The front half of a robot's head frames a tablet that shows its face. Positions are from the screen's centre, seen from the front.

- Tablet: 228 x 141 x 8 mm, put in from behind. The lit screen is 207 x 129, and a camera 3 mm across sits 107 mm to the left. Both must stay visible.
- Its power key is in the top edge, 80 mm to the right and 4 mm behind the tablet's front. It should be reachable, but not by accident.
- Foam on the head's rear half stands 5 mm ahead of that half's front rim before it is squeezed, and presses the tablet forward. A visitor's press goes back into that foam.
- Rear half: 240 x 160 mm outside with 12 mm corners. M3 screws come from behind at (±101, 75), (±101, -75) and (±56, -75).
- The tablet mustn't shift sideways.
- Black, indoors, touched by visitors. 60 a year.

At 60 a year a mould for this frame would hardly pay, so it is printed in nylon powder and painted black. It matches the rear half's outline, is 13 mm deep with 2.2 mm walls, and has a 3 mm radius round the front for visitors' hands.

The camera sets the opening's width: its edge lies at 108.5 mm, so I open the front to 219 mm, half of which is 109.5. With 135 mm of height, a lip 2 mm thick still laps the tablet by 4.5 mm at its ends and 3 mm above and below.

The six bosses for the screws' inserts do a second job. They reach to 0.2 mm from the tablet's long edges and hold it in height, and four small ribs hold its ends.

The power key sits behind a 4 mm hole in the top, so it takes a pin to press it.

CAD program (CadQuery, mm):

```python
"""Head bezel.

It faces -y, with z up and x to the right as seen from the front. The origin lies on the head's tilt axis,
73 below the screen's centre and 70 behind the frame's front.
"""

import cadquery as cq

SIDES = (1, -1)
INSERT_LENGTH = {3: 4, 4: 6}  # heat-set inserts, in holes of d + 1
HEAD_W, HEAD_H, HEAD_CORNER, HEAD_Z, HEAD_WALL = 240, 160, 12, 73, 2.2
HEAD_FACE = -70
HEAD_SEAM = -57
BEZEL_WINDOW = (219, 135)
BEZEL_LIP = 2
TABLET = (228, 141, 8)
TABLET_Y = HEAD_FACE + BEZEL_LIP
HEAD_BOLTS = [(s * x, HEAD_Z + t * (HEAD_H / 2 - 5)) for x, t in ((101, 1), (101, -1), (56, -1)) for s in SIDES]
KEY_X, KEY_HOLE = 80, 4  # the tablet's power key is pressed with a pin, through the bezel's top


def facing(y, z=0):
    """A workplane across y: x to the right, z up, extruding forward."""
    return cq.Workplane("XZ", origin=(0, y, z))


def insert_holes(size, points, y):
    """Holes for heat-set inserts, with room for the screw's tip behind them."""
    return facing(y).pushPoints(points).circle((size + 1) / 2).extrude(INSERT_LENGTH[size] + 2)


def rounded_block(width, height, corner, y, depth):
    """A block around the screen's centre, rounded at its four corners, from y forward."""
    return facing(y, HEAD_Z).rect(width, height).extrude(depth).edges("|Y").fillet(corner)


def head_block(depth, inset=0):
    return rounded_block(HEAD_W - 2 * inset, HEAD_H - 2 * inset, HEAD_CORNER - inset, HEAD_SEAM, depth)


def make_head_bezel():
    depth = HEAD_SEAM - TABLET_Y
    body = head_block(HEAD_SEAM - HEAD_FACE).faces("<Y").edges().fillet(3)
    body = body.cut(head_block(depth, HEAD_WALL))

    # the bosses hold the tablet's long edges, four ribs its short ones
    boss_centres = [(x, z + (-0.2 if z > HEAD_Z else 0.2)) for x, z in HEAD_BOLTS]
    bosses = facing(HEAD_SEAM).pushPoints(boss_centres).rect(10, 8.2).extrude(depth)
    ribs = facing(HEAD_SEAM, HEAD_Z).rarray(TABLET[0] + 5, TABLET[1] - 50, 2, 2).rect(4.4, 4).extrude(depth)
    body = body.union(bosses).union(ribs)

    body = body.cut(rounded_block(*BEZEL_WINDOW, 4, TABLET_Y, BEZEL_LIP))
    body = body.cut(insert_holes(3, HEAD_BOLTS, HEAD_SEAM))
    key_hole = (
        cq.Workplane("XY", origin=(KEY_X, TABLET_Y + TABLET[2] / 2, HEAD_Z + HEAD_H / 2))
        .circle(KEY_HOLE / 2)
        .extrude(-(HEAD_WALL + 2))
    )
    return body.cut(key_hole)


result = make_head_bezel()
```
